Insulation between the long sides of a battery row and its earthed steel box. Heights are measured from the underside of the cells.
- The row is 160 mm wide and 115 mm high. The box is 161.6 mm wide and 407.6 mm long inside.
- The box's side walls end at 88.7 mm. At the bottom, their inside bend reaches up to 0.3 mm.
- The row, pressed 1 mm shorter than the box and with the insulation already on it, is pushed down into the box and must not damage it.
- Near the right-hand end of the front row, power leads cross its front side and a bar its rear side. They occupy 6 to 40 mm from the end plate, from 97 mm upward.
- The cells reach 55 V to earth as a string.
- Each of two rows needs one at the front and one at the rear: 16,000 a year.

There is 0.8 mm between cells and steel on each side. A 0.5 mm sheet leaves 0.3 mm for sliding the row in. I use G10 epoxy-glass, because it is hard enough to slide along the steel edge without being cut. It is routed from self-adhesive sheet and stuck to the cells, so it can't ride up during the push. One kind can't serve both sides: turned round to bring its adhesive to the cells, a front liner would have its notch at the left, and the sheet would block the bar. So I have two kinds of the same shape made, 8,000 a year of each, by routing one outline from the sheet with its adhesive down or up: seen from the front, with the notch at the upper right, the front liners have the adhesive on their far face and the rear liners on their near face.

The liner is 406.6 mm long, as long as the pressed row, which leaves 0.5 mm to the end plate at each end. At 407.6 mm, the full length of the box, it would have no end play, and 0.5 mm of it would stand out at each end of the pressed row, where it could catch on the end plates during the push. The liner starts 0.5 mm above the cells' underside, which keeps it off the box's bend, and ends level with their tops at 115 mm.

A notch in the upper right corner, 45.5 mm long and 20 mm deep, lets the leads and the bar through. Its left edge is 46 mm from the end plate, 6 mm clear of them. Its lower edge is at 95 mm: 2 mm under the bar, yet 6.3 mm above the steel wall. The steel wall below the notch therefore stays covered. The corners have a 2 mm radius.

The part in CadQuery (millimetres):

```python
"""Side liner, seen from the front. x = 0 is the row's middle; y = 0 is half the cells' height, 57.5 above their underside.
The notch lets the power leads and the bar through.
Two kinds are routed: the front liners have the adhesive on the far face (z = 0), the rear liners on the near face."""

import cadquery as cq

CELL_T = 50
CELL_H = 115
FILM, END_FILM, PLACES = 0.5, 0.3, 8
CELL_GAP = 1
CELL_PITCH = CELL_T + CELL_GAP
CELL_X = [(k - (PLACES - 1) / 2) * CELL_PITCH for k in range(PLACES)]
STACK = CELL_X[-1] + CELL_T / 2 + END_FILM
END_PLAY = 0.5  # at each end, for the row is pressed 1 shorter than its box for the push
LEAD_NOTCH_W, LEAD_NOTCH_H = 46, 20  # the width is measured from the end plate

end = STACK - END_PLAY
x, y = STACK - LEAD_NOTCH_W, CELL_H / 2
liner = (
    cq.Workplane("XY")
    .polyline([
        (-end, FILM - y),
        (end, FILM - y),
        (end, y - LEAD_NOTCH_H),
        (x, y - LEAD_NOTCH_H),
        (x, y),
        (-end, y),
    ])
    .close()
    .extrude(FILM)
    .edges("|Z")
    .fillet(2)
)

result = liner
```
